A robotic mower rests at the front on one trailing wheel. Design the piece that joins this wheel to its swivel stem. Heights are from the ground.

- Stem: upright. An 18 mm collar sits on the part's top face at 81 mm, and an M6 thread passes down to a lock nut up to 8 mm high.
- Wheel: 70 mm in diameter and 36 mm wide, with its axle 35 mm up and 18 mm behind the stem.
- Axle: an M8 bolt through a spacer sleeve 38 mm long, which is clamped between the two sides.
- Load: 300 N upward at the wheel.
- It swivels full circle. Keep everything within 55 mm of the stem's axis, and nothing above the top face.
- Wet grass, soil and stones.
- 30,000 a year.

One strip of 4 mm S235, bent into a U, needs no welds and suits a progressive die at 30,000 a year. It is coated black against rust.

The legs stand 38 mm apart, so the bolt clamps them on the sleeve and the wheel turns free. Each has an 8.4 mm axle hole, 18 mm behind the stem's 6.3 mm hole. The crown's underside is at 77 mm, which leaves the lock nut at least 1 mm above the tread.

The crown runs from 13 mm ahead of the stem to 24 mm behind it. Each leg brings 150 N at 21 mm from the middle. Across the stem hole that gives 150 × 21 / (30.7 × 4² / 6) = 38 MPa, far below the steel's 235 MPa yield.

Inside bends have a 4 mm radius, equal to the sheet. The legs slant back to the axle and end in rounded corners, so they don't snag grass.

CAD program (CadQuery, mm):

```python
"""Castor fork."""

import cadquery as cq

TRAIL = 18
CASTOR_D = 70
FORK_T, FORK_GAP, FORK_TOP, FORK_BEND = 4, 38, 81, 4
FORK_CROWN, FORK_EYE = (-13, 24), 11  # from and to, behind the stem; the radius round the axle
AXLE_HOLE = 8.4
STEM_THREAD = (6, 12)

inner, outer, (front, back) = FORK_GAP / 2, FORK_GAP / 2 + FORK_T, FORK_CROWN
top, axle = FORK_TOP - FORK_T - FORK_BEND, CASTOR_D / 2

# A leg's side view, from the stem's axis
leg = (
    cq.Workplane("YZ")
    .polyline([
        (front, FORK_TOP + 1),
        (front, top - 5),
        (TRAIL - FORK_EYE / 2 - 1, axle - FORK_EYE),
        (TRAIL + FORK_EYE + 1, axle - FORK_EYE),
        (back, top - 5),
        (back, FORK_TOP + 1),
    ])
    .close()
    .extrude(30, both=True)
    .edges("|X").edges("<Z")
    .fillet(FORK_EYE - 2)
)

gap = (
    cq.Workplane("XY", origin=(0, -20, 20))
    .box(2 * inner, 60, FORK_TOP - FORK_T - 20, centered=(True, False, False))
    .edges("|Y and >Z")
    .fillet(FORK_BEND)
)
channel = (
    cq.Workplane("XY", origin=(0, -20, 20))
    .box(2 * outer, 60, FORK_TOP - 20, centered=(True, False, False))
    .edges("|Y and >Z")
    .fillet(FORK_BEND + FORK_T)
    .cut(gap)
)

stem_hole = (
    cq.Workplane("XY", origin=(0, 0, FORK_TOP - FORK_T - 1))
    .circle((STEM_THREAD[0] + 0.3) / 2)
    .extrude(FORK_T + 2)
)
axle_hole = (
    cq.Workplane("YZ")
    .center(TRAIL, axle)
    .circle(AXLE_HOLE / 2)
    .extrude(30, both=True)
)

fork = channel.intersect(leg).cut(stem_hole).cut(axle_hole)

result = fork
```
